The barrel of a grease pump has to be held in a port of its glass-filled nylon housing, and its grease led out at up to 352 bar. The piston pushes the barrel outward with 995 N.

Measured inward from the port's face:
- The port has a 24 mm seal bore, 9.5 mm deep with a 0.6 mm chamfer, then an M22 x 1.5 thread. The O-ring is 20.5 x 2.
- The barrel ends at 13 mm. Its M14 x 1 thread lies 3 to 9 mm from that end, and its 16 mm body starts 11 mm from it. The end is clamped on a copper washer 8 x 12 x 1. A check spring, 5.5 mm inside, stands on the same floor as the washer.

These depths apply with one 1.5 mm spacer, 24.2 mm inside, between port face and holder. The owner may fit none or two to change the output, and the port must stay sealed. Outside, on the same axis, a 1/4 NPT female cross is screwed on by 10 mm. It works outdoors in mud. Quantity: 2,000 a year.

High pressure should stay in steel and reach the nylon only as thrust. The M22 thread is 12.85 mm long, which gives 995 / (π x 22 x 12.85) = 1.1 MPa.

I turn the holder from 27 mm hexagon bar in free-cutting steel, so the spanner flats come with the bar, and plate it with zinc against the mud.

The O-ring's groove has a 20.8 mm root. In the 24 mm bore that leaves 1.6 mm for a 2 mm cord, a squeeze of 20%. The groove starts 3.85 mm below the hexagon, so with two spacers it still lies 0.85 mm inside the port, past the chamfer.

The socket is 11 mm deep with a flat floor: 10 mm for the barrel and 1 mm for its washer. The 4 mm passage is narrower than the check spring, which therefore stands on the floor.

The outlet is a male taper thread with an 11.5 mm relief behind it. There the stress is 35.2 x (5.75² + 2²) / (5.75² - 2²) = 45 MPa.

The model, in build123d:

```python
"""Element holder. z = 0 is its inner end, 23 mm inside the port's face with one spacer; z points outward."""

from math import cos, radians, sin, sqrt, tan
from build123d import *

Z = Vector(0, 0, 1)
ADD, CUT = Mode.ADD, Mode.SUBTRACT
NPT4 = (13.7, 1.411)
M14F = (14, 1)
M22F = (22, 1.5)
ENGAGE4 = 10
PORT_SEAL_D = 24
HOLDER_AF = 27
HOLDER_HEX = 24.5
HOLDER_HEX_L = 7.5
SOCKET_L = 11
SEAL_GROOVE = (18, 2.65, 20.8)  # start, width, root


def facing(origin, way, across=None):
    return Plane(origin=origin, x_dir=across, z_dir=way)


def outline(points, plane=Plane.XY):
    """A closed face; a third number rounds that corner."""
    face = Face(Wire.make_polygon([p[:2] for p in points]))
    for x, y, *radius in points:
        if radius:
            face = face.fillet_2d(radius[0], [face.vertices().sort_by_distance((x, y, 0))[0]])
    return plane * face


def revolved(points):
    return Solid.revolve(outline(points, Plane.XZ), 360, Axis.Z)


def turn(points, plane=Plane.XY, mode=ADD):
    """Revolves (r, z) points about the z of a plane, or of each plane in a list."""
    add([p * revolved(points) for p in (plane if isinstance(plane, list) else [plane])], mode=mode)


def prism(face, way, mode=ADD):
    add(Solid.extrude(face, way), mode=mode)


def hexagon(flats, start, end, plane=Plane.XY, mode=ADD):
    corners = [(flats / sqrt(3) * cos(radians(a)), flats / sqrt(3) * sin(radians(a))) for a in range(0, 360, 60)]
    prism(outline(corners, plane.offset(start)), plane.z_dir * (end - start), mode)


def hole(at, along, d, depth, flat=False):
    """Depth is that of the full diameter."""
    return {"at": Vector(at), "along": Vector(along).normalized(), "d": d, "depth": depth, "angle": 180 if flat else 118}


def point_of(h):
    return h["d"] / 2 * tan(radians(90 - h["angle"] / 2))


def tapped(at, along, thread, length, depth, flat=False):
    return hole(at, along, round(thread[0] - thread[1], 1), depth, flat) | {"thread": thread, "length": length}


def drill(holes):
    cuts = []
    for h in holes:
        plane, r, lead = facing(h["at"], h["along"]), h["d"] / 2, -2 * ("slanted" in h)
        mouth = [(h["thread"][0] / 2, 0), (h["thread"][0] / 2, h["length"]), (r, h["length"])] if "thread" in h else [(r, lead)]
        cuts.append(plane * revolved([(0, lead), *mouth, (r, h["depth"]), (0, h["depth"] + point_of(h))]))
        if "countersink" in h:
            cuts.append(plane * revolved([(0, 0), (h["countersink"] / 2, 0), (0, h["countersink"] / 2)]))
    add(cuts, mode=CUT)


def groove(start, width, root, outside=50):
    turn([(root / 2, start), (outside / 2, start), (outside / 2, start + width), (root / 2, start + width)], mode=CUT)


PORT_THREAD, LAND_D = (0, 12.85), PORT_SEAL_D - 0.2
PORT_RELIEF, PORT_LEAD = (PORT_THREAD[1], 3.15, 19.6), 1.2
LAND_AT = PORT_RELIEF[0] + PORT_RELIEF[1]
PIPE_TAPER, PIPE_TIP, PIPE_RELIEF = 1 / 16, 13.25, (ENGAGE4, 3.15, 11.5)  # 1/4 NPT male: taper on the diameter, diameter at the tip
PIPE_L = PIPE_RELIEF[0] + PIPE_RELIEF[1]
PIPE_SHANK = [(PIPE_TIP - 2.2, 0), (PIPE_TIP + 1.1 * PIPE_TAPER, 1.1), (NPT4[0], (NPT4[0] - PIPE_TIP) / PIPE_TAPER), (NPT4[0], PIPE_L)]
HOLDER_L = HOLDER_HEX + HOLDER_HEX_L + PIPE_L
HOLDER_PASSAGE = hole((0, 0, 0), Z, 4, HOLDER_L)
HOLDER_SOCKET = tapped((0, 0, 0), Z, M14F, SOCKET_L - 1.8, SOCKET_L, True)


def port_end(hexagon_to):
    turn([(0, 0), (M22F[0] / 2 - PORT_LEAD, 0), (M22F[0] / 2, PORT_LEAD), (M22F[0] / 2, LAND_AT), (LAND_D / 2, LAND_AT), (LAND_D / 2, HOLDER_HEX), (0, HOLDER_HEX)])
    hexagon(HOLDER_AF, HOLDER_HEX, hexagon_to)
    groove(*PORT_RELIEF)
    groove(*SEAL_GROOVE)


def pipe_end(tip=Plane.XY):
    start, _, root = PIPE_RELIEF
    turn([(0, 0), *[(d / 2, z) for d, z in PIPE_SHANK[:-1]], (NPT4[0] / 2, start), (root / 2, start), (root / 2, PIPE_L), (0, PIPE_L)], tip)


with BuildPart() as holder:
    port_end(HOLDER_HEX + HOLDER_HEX_L)
    pipe_end(facing((0, 0, HOLDER_L), -Z))
    drill([HOLDER_SOCKET, HOLDER_PASSAGE])

result = holder.part
```
